Upper shell of the robot's removable controller; 20,000 a year; flame class V-0. Datum: midway between the hips, y to the tail, z up, mm.

- Lower shell: joint at z 36.6, 61 × 102, R11. Screws from below at (±12, ±46.3) clamp a board, top z 33.2.
- Upper board: top z 41.4, screws (±24.3, ±27.2).
- Lid: rests above z 49.5. Its opening spans y −47.5 to 47, 59 wide, but 45 ahead of y −26. A notch in its front lip, 16 wide and up to z 51.7, lets the speaker's sound pass.
- Touch glass: 53 × 66.5 × 0.9, R10, centre y 10.8, top about z 52.4.
- Display: top z 50.1, visible 37.5 × 49.8.
- Speaker: Ø20, y −33.6, face z 48.5, sounding forward.
- Microphones: (±24.3, 1.5), (0, 42).
- Flank sockets, tops to z 38.7: 9.9 wide at y ±6.8, ±20.4 and left −34; USB-A 13.1 wide, right −35.2; jack 6.4 and button 6.2 wide, y 34.
- USB-C at tail.
- Cooling air: tail to nose.

V-0 and classroom knocks lead to flame-rated PC-ABS, and the many openings to injection moulding. The walls are 1.5 mm with 0.6° draft.

The shell has two levels. Its shoulder at z 49.5 lies under the lid, and a raised field, 57.8 mm wide, stands 3 mm higher through the lid's opening. The glass lies in a recess 1 mm deep, 0.1 mm more than its thickness. That 0.1 mm is for the adhesive tape under it; with thicker tape the edge would stand above the rim and could be caught. A 1.4 mm shelf under it separates glass and display.

The speaker has a round seat, and a duct of 14 × 1.5 mm leads its sound out at the front of the raised field. Eleven slots of 1.3 × 8 mm at each end pass the air.

Socket notches are open at the joint, so they draw with the core. Only vents and duct need slides. Four bosses hang down to each board and set its height, and two tongues locate the lower shell sideways; lengthwise only its screws do.

CAD program (CadQuery, mm):

```python
"""Controller top."""

import math
import cadquery as cq

SHUT_OFF = 4
PILOT_R = 0.8
BOSS_R = 2.2
SERVICE_WINDOW = (13.6, 7.2)
CASE_X, CASE_Y, CASE_R, CASE_WALL = 30.5, 51, 11, 1.5
SPLIT_Z = 36.6
CASE_SHOULDER_Z = 49.5
CASE_TOP = 52.5
GLASS, GLASS_Y, GLASS_T = (53, 66.5, 10), 10.8, 0.9
SCREEN = (37.5, 49.8)
DISPLAY_Z = 50.1
MICS = ((-24.3, 1.5), (24.3, 1.5), (0, 42))
SPEAKER_D, SPEAKER_Y, SPEAKER_Z, DUCT = 20, -33.6, 48.5, (14, 1.5)  # the sound duct's width and height
MOTION_Z, MOTION_T, MAIN_Z, MAIN_T = 32, 1.2, 40.4, 1
MOTION_TOP, MAIN_TOP = MOTION_Z + MOTION_T, MAIN_Z + MAIN_T
CASE_SCREW, MAIN_SCREW = (12, 46.3), (24.3, 27.2)
PORT = (9.9, 5.5, 6)
PORT_PITCH = 13.6
PORT_PLACES = [(side, k) for k in (2, 3, 1, 4) for side in (-1, 1)] + [(1, 0)]  # four hips, four wheels, one spare
USB_C = (8.9, 3.2, 7.3)
USB_C_PLUG = (12, 6.2, 6.4)
USB_C_GAP = 0.45
USB_A = (13.1, 5.7, 10)
USB_A_Y = -35.2
USB_A_Z = 35
SERVICE_Y = 50.3
SERVICE_Z = MOTION_TOP + USB_C[1] / 2
JACK, SWITCH = (6.4, 5, 11.5), (6.2, 4.4, 3.6)  # width, height, length
JACK_SUNK = 0.9
VENTS, VENT = (-18, -15.5, -7.5, -5, -2.5, 0, 2.5, 5, 7.5, 15.5, 18), (1.3, 8, 42.7)  # x; width, height, z. Air comes in at the tail and leaves at the nose
FLEX_SLOTS = ((0, 36.5, 12), (14, 37.5, 6))


def four(x, y):
    return [(sx * x, sy * y) for sy in (-1, 1) for sx in (-1, 1)]


def rounded_rect(w, h, r):
    return cq.Sketch().rect(w, h).vertices().fillet(r)


def prism(sketch, z0, z1, draft=0, at=(0, 0)):
    """The sketch, drawn at z0, carried to z1; it narrows on the way by the draft."""
    return cq.Workplane("XY", origin=(at[0], at[1], z0)).placeSketch(sketch).extrude(z1 - z0, taper=draft)


def posts(places, r, z0, z1, draft):
    """Round bosses of radius r at z0 that narrow toward z1."""
    h = abs(z1 - z0)
    r1 = r - h * math.tan(math.radians(draft))
    cone = cq.Solid.makeCone(r, r1, h, cq.Vector(0, 0, 0), cq.Vector(0, 0, z1 - z0))
    return (
        cq.Workplane("XY", origin=(0, 0, z0))
        .pushPoints(places)
        .eachpoint(lambda loc: cone.moved(loc), useLocalCoordinates=True)
    )


def lid_opening(grow=0.0):
    """The outline of the controller's raised top."""
    right = [
        (21.6 + grow, -46.6 - grow),
        (21.9 + grow, -26 - grow / 2),
        (28.6 + grow, -20 - grow / 2),
        (28.6 + grow, 46.2 + grow),
    ]
    left = [(-x, y) for x, y in reversed(right)]
    return (
        cq.Sketch()
        .polygon([*right, *left, right[0]])
        .vertices(">Y").fillet(11.5 + grow).reset()
        .vertices(">>Y[2]").fillet(7).reset()
        .vertices(">>Y[1]").fillet(5).reset()
        .vertices("<Y").fillet(9 + grow).reset()
    )


def case_outline(inset=0.0):
    return rounded_rect(2 * (CASE_X - inset), 2 * (CASE_Y - inset), CASE_R - inset)


def port_y(k):
    """Six places along each flank, from the nose."""
    return (k - 2.5) * PORT_PITCH


def flank_openings():
    """Side, y, width and head of each opening in the controller's flanks."""
    ports = [(side, port_y(k), PORT[0], MOTION_TOP + PORT[1]) for side, k in PORT_PLACES]
    return [
        *ports,
        (-1, USB_A_Y, USB_A[0], USB_A_Z + USB_A[1] / 2),
        (1, port_y(5), JACK[0], MOTION_TOP + JACK[1] - JACK_SUNK),
        (-1, port_y(5), SWITCH[0], MOTION_TOP + SWITCH[1]),
    ]


def service_recess():
    """Above the case's joint; it lets a plug go fully home."""
    back = SERVICE_Y + USB_C_GAP - 0.1
    h = SERVICE_Z + USB_C_PLUG[1] / 2 + 0.25 - SPLIT_Z
    flare = 2 * h * math.tan(math.radians(SHUT_OFF))
    window = (
        cq.Workplane("XY", origin=(0, back, SPLIT_Z))
        .rect(SERVICE_WINDOW[0] - 0.2 + flare, 4 + flare)
        .extrude(h, taper=SHUT_OFF)
    )
    return window.intersect(cq.Workplane("XY", origin=(0, back + 5, SPLIT_Z)).rect(30, 10).extrude(h, taper=0.6))


roof = CASE_SHOULDER_Z - CASE_WALL

top = (
    prism(case_outline(), SPLIT_Z, CASE_SHOULDER_Z, 0.6)
    .union(prism(lid_opening(0.3), CASE_SHOULDER_Z, CASE_TOP, 6))
    .faces(">Z").edges().fillet(0.8)
)
skin = top.union(prism(case_outline(), SPLIT_Z, MOTION_Z))

top = (
    top.cut(prism(case_outline(CASE_WALL), SPLIT_Z, roof, 0.6))
    .cut(prism(lid_opening(-CASE_WALL), roof, DISPLAY_Z, 2))
    .cut(prism(rounded_rect(GLASS[0] + 0.3, GLASS[1] + 0.3, GLASS[2] + 0.15), CASE_TOP - GLASS_T - 0.1, CASE_TOP + 1, at=(0, GLASS_Y)))
    .cut(prism(rounded_rect(*SCREEN, 0.5), DISPLAY_Z - 1, CASE_TOP, at=(0, GLASS_Y)))
)
above_display = cq.Workplane("XY", origin=(0, 0, DISPLAY_Z - 1))
top = top.cut(above_display.pushPoints(MICS).circle(0.7).extrude(CASE_TOP - DISPLAY_Z + 1))
top = top.cut(above_display.pushPoints([(FLEX_SLOTS[1][0], 39.5)]).slot2D(6, 1.4).extrude(CASE_TOP - DISPLAY_Z + 1))  # for the touch glass's flex

speaker = cq.Workplane("XY", origin=(0, SPEAKER_Y, SPEAKER_Z))
top = top.union(speaker.circle(SPEAKER_D / 2 + 0.3).extrude(DISPLAY_Z - SPEAKER_Z))
top = top.union(speaker.center(0, -7.2).rect(DUCT[0] + 2.4, 9).extrude(DISPLAY_Z - SPEAKER_Z))
top = top.cut(posts([(0, SPEAKER_Y)], SPEAKER_D / 2 - 1.6, SPEAKER_Z, CASE_TOP - 1.3, 2))  # room before the speaker's cone

# From the room before the speaker's cone to a slot in the front of the raised top
duct_y = SPEAKER_Y - 4.4
top = top.cut(
    cq.Workplane("XZ", origin=(0, duct_y, CASE_SHOULDER_Z + 0.15 + DUCT[1] / 2))
    .placeSketch(rounded_rect(*DUCT, 0.5))
    .extrude(CASE_Y + duct_y)
)

for place, foot in ((MAIN_SCREW, MAIN_TOP), (CASE_SCREW, MOTION_TOP)):
    top = top.union(skin.intersect(posts(four(*place), BOSS_R, DISPLAY_Z + 0.2, foot, 0.6)))
top = top.cut(posts(four(*MAIN_SCREW), PILOT_R + 0.04, MAIN_TOP, roof, 0.6))
top = top.union(
    cq.Workplane("XY", origin=(0, 0, roof + 0.3))
    .pushPoints(four(CASE_SCREW[0], CASE_Y - 2))
    .rect(2, 2.4)
    .extrude(SPLIT_Z - roof, taper=0.6)
)
top = top.cut(posts(four(*CASE_SCREW), PILOT_R + 0.04, MOTION_TOP, MOTION_TOP + 6.2, 0.6))

for side in (-1, 1):  # tongues that locate the lower shell sideways
    top = top.union(
        cq.Workplane("XY", origin=(side * (CASE_X - CASE_WALL - 0.4), 0, roof + 0.3))
        .rect(2, 3.2)
        .extrude(SPLIT_Z - roof - 0.3, taper=0.6)
    )
    top = top.union(
        cq.Workplane("XY", origin=(side * (CASE_X - CASE_WALL - 0.65), 0, SPLIT_Z))
        .rect(1.1, 2.8)
        .extrude(-1.6)
    )

top = top.cut(service_recess())
for side, y, w, head in flank_openings():
    top = top.cut(
        cq.Workplane("XY", origin=(side * CASE_X, y, SPLIT_Z - 1))
        .rect(6, w + 0.4)
        .extrude(head + 0.2 - SPLIT_Z + 1, taper=0.6)
    )

vent_depth = CASE_WALL + 1.3
for y in (CASE_Y + 1, -CASE_Y - 1 + vent_depth):
    top = top.cut(
        cq.Workplane("XZ", origin=(0, y, VENT[2]))
        .pushPoints([(x, 0) for x in VENTS])
        .slot2D(VENT[1], VENT[0], 90)
        .extrude(vent_depth)
    )

result = top
```
